This lever bends the little finger's or the thumb's first joint in a hand exoskeleton. A carriage pushes its rear end forward, and its front end pushes a pivot above the finger.

- Pivots: 60.5 mm apart. The rear axle, 2.95 mm, must turn with the lever. The front pivot is a bush, 4.03 mm outside and 4 mm long, fixed in the lever.
- Width free for it at both ends: 4.2 mm. In front it turns in a fork that is open to 5 mm behind the pivot's centre.
- Load: up to 92 N along the line between the pivots.
- With the finger bent 90°, that line passes 14.7 mm from the knuckle's axis. The lever must stay 13 mm from the axis, for the skin.
- Quantity: 60 a year.

A straight bar 5.5 mm wide would come within 14.7 − 2.75 = 11.9 mm of the knuckle's axis, which is too close. The lever is therefore bowed 3 mm away from the knuckle, and its edge then passes at 14.7 mm.

The bow costs nothing when the outline is laser cut, here from 4 mm aluminium plate. That thickness leaves 0.1 mm a side in the 4.2 mm gaps and matches the bush. The bow adds bending: 92 N × 3 mm on a 4 × 5.5 mm section gives 14 MPa, and the push itself another 4. Both are small for 6061-T6.

Each end has an eye of 3.5 mm radius; the front one turns freely in the fork. The holes are drilled and reamed after cutting, as a laser edge is too rough for a press fit: 2.92 mm for the axle and 4.0 mm for the bush.

The model, in OpenSCAD:

```openscad
// Short lever.

$fn = 96;

AXLE_PRESS = 2.92;
BUSH_SEAT = 4.0;
LINK_T = 4;
SHORT_LEVER_L = 60.5;
LEVER_W = 5.5;
LEVER_EYE = 3.5;
LEVER_BOW = 3;  // away from the knuckle: with the finger bent 90 degrees, the lever's edge passes 14.7 from the knuckle's axis
length = SHORT_LEVER_L;

bow_r = (pow(length / 2, 2) + pow(LEVER_BOW, 2)) / (2 * LEVER_BOW);
bow_angle = asin(length / 2 / bow_r);  // from the middle of the bow to an eye

function arc(r, from, to, steps = 48) =
    [for (i = [0:steps]) let (a = from + (to - from) * i / steps) r * [sin(a), cos(a)]];

// The ends lie inside the eyes.
module bowed_bar() {
    translate([length / 2, LEVER_BOW - bow_r])
        polygon(concat(
            arc(bow_r + LEVER_W / 2, -bow_angle, bow_angle),
            arc(bow_r - LEVER_W / 2, bow_angle, -bow_angle)
        ));
}

linear_extrude(height = LINK_T)
    difference() {
        union() {
            bowed_bar();
            for (x = [0, length])
                translate([x, 0]) circle(r = LEVER_EYE);
        }
        for (eye = [[0, AXLE_PRESS], [length, BUSH_SEAT]])
            translate([eye[0], 0]) circle(d = eye[1]);
    }
```
